Under the nose of a 35 kg indoor robot, something must catch the front when it pitches forward in a hard stop, and slide on over the floor without marking it. The robot's 4 mm floor plate has its underside 54 mm above the ground, with a 9 mm hole 125 mm ahead of the wheel axle; an M8 x 20 screw comes down through it. In normal driving the piece must clear 13 mm thresholds and the foot of a 1:12 ramp. It may take 500 N upward while sliding. A trim ring below the plate begins 24.8 mm ahead of the hole's centre. The yearly need is 20.

Normally this piece touches nothing, so its height comes first. It hangs 39 mm below the plate and leaves 15 mm: 2 mm over the threshold. At the foot of a 1:12 ramp the floor has risen about 11 mm under it.

I turn it from acetal rod, which slides on hard floors and is softer than tile. The body is 40 mm across, so it seats broadly on the plate and stays 4.8 mm off the trim ring. Below, a 45 degree cone narrows to a flat tip, about 18.5 mm across. With the nose down the robot leans 7.7 degrees, and the top of the cone's front is about 8 mm above the floor. If it then meets an edge lower than that, the cone rides up instead of catching.

The lean also means that a level tip of 16 mm would land on its front edge, not on its whole 201 mm². At 500 N the acetal would yield there, at about 65 MPa, until some 8 mm² carried. Tile bears that, but wood or vinyl would be marked. So the tip is milled to a flat that rises forward at 7.7 degrees from its rear edge, which stays 15 mm up. With the nose down this flat lies on the floor, and its 270 mm² carry 1.9 MPa. Softwood bears about 2.5 MPa across its grain, and vinyl springs back from so short a load.

The flat must face forward. A 4 x 8 mm steel pin sees to that: it is pressed 5 mm deep into the skid's top, 14 mm behind the screw, and its other 3 mm enter the plate. I ask the plate's designer for a 4.2 mm hole there, 111 mm ahead of the axle.

The M8 thread is 19 mm deep, as the screw enters 16 mm; plastic needs that length.

The part in build123d (millimetres):

```python
"""Nose skid. +X is forward."""

import math
from build123d import *

UP = (0, 0, 1)


def tan(degrees):
    return math.tan(math.radians(degrees))


PITCH = {3: 0.5, 4: 0.7, 5: 0.8, 6: 1, 8: 1.25}
TAP_DRILL = {3: 2.5, 4: 3.3, 5: 4.2, 6: 5, 8: 6.8}
DRILL_POINT = 140
BREAK = 0.4  # lead-in on turned edges
TRIM_Z = 50
TRIM_T = 4
FLOOR_Z = TRIM_Z + TRIM_T
SKID_D = 40
SKID_TIP = 16
SKID_CLEAR = 15
SKID_TILT = 7.7  # the tip rises forward, and lies flat on the floor when the nose is down
SKID_WASTE = 1  # turned on below the tip, and milled off
SKID_PIN_AT = 14  # behind the screw
SKID_PIN_HOLE = 3.9  # a 4 x 8 pin is pressed in, and stands 3 proud
SKID_PIN_DEPTH = 5


def seat(point, way, x=None):
    """The place of a part whose +Z points along way."""
    return Location(Plane(point, x_dir=x, z_dir=way))


def drilled(d, depth):
    """A blind hole, with the drill's point."""
    return [(0, 0), (d / 2, 0), (d / 2, -depth), (0, -depth - d / 2 / tan(DRILL_POINT / 2))]


def drill_depth(m, depth):
    return depth + 3 * PITCH[m]


def tapped(m, depth):
    """A blind thread, with the tap drill's hole under it."""
    return [(0, 0), (m / 2, 0), (m / 2, -depth), (TAP_DRILL[m] / 2, -depth), *drilled(TAP_DRILL[m], drill_depth(m, depth))[2:]]


def turned(profile):
    with BuildPart(mode=Mode.PRIVATE) as part:
        with BuildSketch(Plane.XZ):
            Polygon(*profile, align=None)
        revolve(axis=Axis.Z)
    return part.part


def eased(profile, size=BREAK):
    """A turned profile (anticlockwise, radius and height) with its square outer corners broken."""
    out = []
    for before, corner, after in zip(profile[-1:] + profile[:-1], profile, profile[1:] + profile[:1]):
        a, b = Vector(corner) - Vector(before), Vector(after) - Vector(corner)
        if corner[0] > 0 and a.normalized().cross(b.normalized()).Z > 0.99 and min(a.length, b.length) > 2 * size:
            out += [tuple(Vector(corner) + step * size)[:2] for step in (-a.normalized(), b.normalized())]
        else:
            out.append(corner)
    return out


SKID_H, SKID_CONE = FLOOR_Z - SKID_CLEAR, (SKID_D - SKID_TIP) / 2
SKID = eased([(0, -SKID_H - SKID_WASTE), (SKID_TIP / 2 - SKID_WASTE, -SKID_H - SKID_WASTE), (SKID_D / 2, SKID_CONE - SKID_H), (SKID_D / 2, 0), (0, 0)])
SKID_THREADS = [((0, 0, 0), UP, 8, 19)]
profile = SKID
threads = SKID_THREADS

with BuildPart(mode=Mode.PRIVATE) as part:
    add(turned(profile))
    split(bisect_by=Plane(Pos(-SKID_TIP / 2, 0, -SKID_H) * Rot(0, -SKID_TILT, 0)))  # the milled tip
    add(seat((-SKID_PIN_AT, 0, 0), UP) * turned(drilled(SKID_PIN_HOLE, SKID_PIN_DEPTH)), mode=Mode.SUBTRACT)
    for point, way, m, depth in threads:
        add(seat(point, way) * turned(tapped(m, depth)), mode=Mode.SUBTRACT)

result = part.part
```
